Where a coil bends round the front end of a stator tooth, it needs an insulating support that also guides the tooth into its yoke. The tooth is 15 mm wide and its end face runs from 57.1 to 78.5 mm from the motor's axis, with the next tooth 30° away; the coil's head is a half round of 8 mm inner radius, centred 3 mm in front of that face, and the yoke, heated to 150 °C, slides on from the front with notches 15.3 mm wide. Nothing may reach inside 54 mm radius or more than 20 mm in front of the stack, the coil belongs to a 400 V winding that is later potted, and 36,000 are needed a year.

PPS with 40 % glass withstands the hot yoke and insulates the wire, and 36,000 a year justify an injection mould.

The body is a half round of 7.6 mm radius, 0.1 mm more than half the tooth's width, so the coil's 8 mm head passes over it with 0.4 mm to spare. It is a cup open toward the yoke, with walls from 1.7 mm at the floor to 1.4 mm at the rim, near enough alike to cool evenly; its sides have 0.6° of draft inside, where the plastic shrinks onto the core, and 0.25° outside, where it shrinks away from the mould.

On the bore side a 1.5 mm flange, 28 mm wide, keeps the wire from sliding inward. At that width neighbouring caps stay about 1.7 mm apart. It lies no nearer the axis than 55.6 mm and ends 16.7 mm in front of the stack.

The outer end slopes down by 10° away from the tooth. With the round nose it forms a lead-in for the notch as the yoke comes on. A half round of 7.5 mm radius with 0.6° of draft outside does not lead far enough: it narrows to 14.5 mm at its outer end, so a notch can sit 0.39 mm off centre where the tooth allows 0.15 mm, and catch the first sheet by up to 0.24 mm. With 7.6 mm and 0.25° the outer end is 15 mm wide, like the tooth, and holds the notch to the same 0.15 mm.

The model, in build123d:

```python
"""Tooth cap. The origin lies on the tooth's end face, 57.1 mm from the motor's axis; x points to the front, z outward."""

import math
from build123d import *

DRAFT = 1
STACK_Z = 58
STACK_L = 126
STACK_END = STACK_Z + STACK_L
TOOTH_W = 15
TOOTH_ROOT = 57
TOOTH_END = 78.5
LINER_AT = TOOTH_ROOT + 0.1
COIL_OVER = 3
CAP_WALL, CAP_FLANGE, CAP_RAMP, CAP_POST_W = 1.5, 14, 10, 6
CAP_R, CAP_DRAFT = TOOTH_W / 2 + 0.1, 0.25  # of the outside: its outer end is as wide as the tooth
BOARD_Z = 209


def corners(x, y, at=(0, 0)):
    return [(at[0] + i * x, at[1] + j * y) for i, j in ((-1, -1), (1, -1), (1, 1), (-1, 1))]


def lean(length, angle):
    return length * math.tan(math.radians(angle))


def outline(points, plane=Plane.XY):
    """A sketch through corners (u, v) or (u, v, radius)."""
    with BuildSketch(plane) as sketch:
        with BuildLine():
            Polyline([p[:2] for p in points], close=True)
        make_face()
        for u, v, radius in (p for p in points if len(p) == 3):
            fillet(sketch.vertices().sort_by_distance((u, v))[0], radius)
    return sketch.sketch


CAP_TIP, CAP_POST = COIL_OVER + CAP_FLANGE - 0.3, BOARD_Z - STACK_END


def cap_section(radius, start, z):
    """Round at the winding head, square at start."""
    with BuildSketch(Plane.XY.offset(z)) as section:
        with BuildLine():
            Polyline((COIL_OVER, radius), (start, radius), (start, -radius), (COIL_OVER, -radius))
            ThreePointArc((COIL_OVER, -radius), (COIL_OVER + radius, 0), (COIL_OVER, radius))
        make_face()
    return section.sketch


tip = CAP_TIP

high = TOOTH_END - LINER_AT
with BuildPart() as cap:
    extrude(cap_section(CAP_R, 0, -CAP_WALL), high + CAP_WALL, taper=CAP_DRAFT)
    extrude(cap_section(CAP_FLANGE, 0.5, -CAP_WALL), CAP_WALL, taper=DRAFT)
    extrude(cap_section(CAP_R - CAP_WALL, CAP_WALL, high), -high, taper=0.6, mode=Mode.SUBTRACT)
    pocket = [e for e in cap.edges(Select.LAST) if e.center().Z < 0.1 or e.center().Z < high - 1 and e.center().X < CAP_WALL + 0.5]
    fillet(pocket, CAP_WALL / 3)
    extrude(outline(corners(CAP_FLANGE / 2, CAP_POST_W / 2, (CAP_POST - CAP_FLANGE / 2 + 1, 0)), Plane.XY.offset(-CAP_WALL)), CAP_WALL, taper=DRAFT)
    split(bisect_by=Plane((0, 0, high), z_dir=(-lean(1, CAP_RAMP), 0, -1)))
    split(bisect_by=Plane((tip, 0, -CAP_WALL), z_dir=(-1, 0, -lean(1, DRAFT))))

result = cap.part
```
